Fitters reach a transformer's 480 V terminals from below, through an opening in the floor of the sheet-metal throat round them. The removable cover for that opening is what we need. The opening measures 946 × 250 mm. Round it are 24 M10 nuts, welded on inside the throat, on a border of 990 × 294 mm: ten along each long side at 110 mm pitch, four along each short side at 98 mm. A foam seal lies between, squeezed from 6 to 4 mm. The throat is 1150 mm wide, and the opening's middle lies 380 mm from the tank and 245 mm from the throat's mouth. Outdoors, rain and insects must stay out; 150 a year.

The cover hangs under the throat and comes off only for work on the terminals, so a flat sheet with bolts is enough. I laser-cut it from 3 mm S235 and paint it.

It measures 1034 × 338 mm, which is 22 mm beyond the bolt centres on every side. The opening's edge lies 22 mm inside them, so the foam gets a band 44 mm wide with the bolts along its middle, pressed evenly on both sides of them.

The 24 holes are 11 mm for M10 bolts. The 1 mm of play takes up small errors in where the nuts were welded.

At 3 mm the sheet weighs 1034 × 338 × 3 × 7.85×10⁻⁶ = 8.2 kg, which one person can hold up while starting the first bolts. Between the long rows of bolts it sags only about 0.05 mm under its own weight, nothing beside the 2 mm by which the foam is squeezed, so it needs no folded edges. The corners are rounded to 6 mm.

The model, in FreeCAD:

```python
"""Throat hatch."""

import FreeCAD as App
import Part
from FreeCAD import Vector

CLEAR = {4: 4.5, 5: 5.5, 6: 6.6, 8: 9, 10: 11, 12: 13.5, 16: 18, 20: 22}
SHEET = 3
HATCH_PITCH = (110, 98)
HATCH_COUNT = (10, 4)
HATCH_EDGE = 22


def row(count, pitch, middle=0):
    return [middle + (k - (count - 1) / 2) * pitch for k in range(count)]


def border(counts, pitches):
    """The outer places of a grid."""
    us, vs = row(counts[0], pitches[0]), row(counts[1], pitches[1])
    return [(u, v) for u in us for v in vs if u in (us[0], us[-1]) or v in (vs[0], vs[-1])]


def plate(wide, high, thick, across, places, radius):
    """A flat piece on z = 0, with rounded corners and through holes."""
    piece = Part.makeBox(wide, high, thick, Vector(-wide / 2, -high / 2, 0))
    corners = [e for e in piece.Edges if e.BoundBox.ZLength > thick / 2]
    piece = piece.makeFillet(radius, corners)
    bores = [Part.makeCylinder(across / 2, thick + 2, Vector(u, v, -1)) for u, v in places]
    return piece.cut(bores)


HATCH_HOLES = border(HATCH_COUNT, HATCH_PITCH)
HATCH_SPAN = [(n - 1) * p for n, p in zip(HATCH_COUNT, HATCH_PITCH)]
HATCH = [s + 2 * HATCH_EDGE for s in HATCH_SPAN]

result = plate(*HATCH, SHEET, CLEAR[10], HATCH_HOLES, radius=6)
Part.show(result)
```
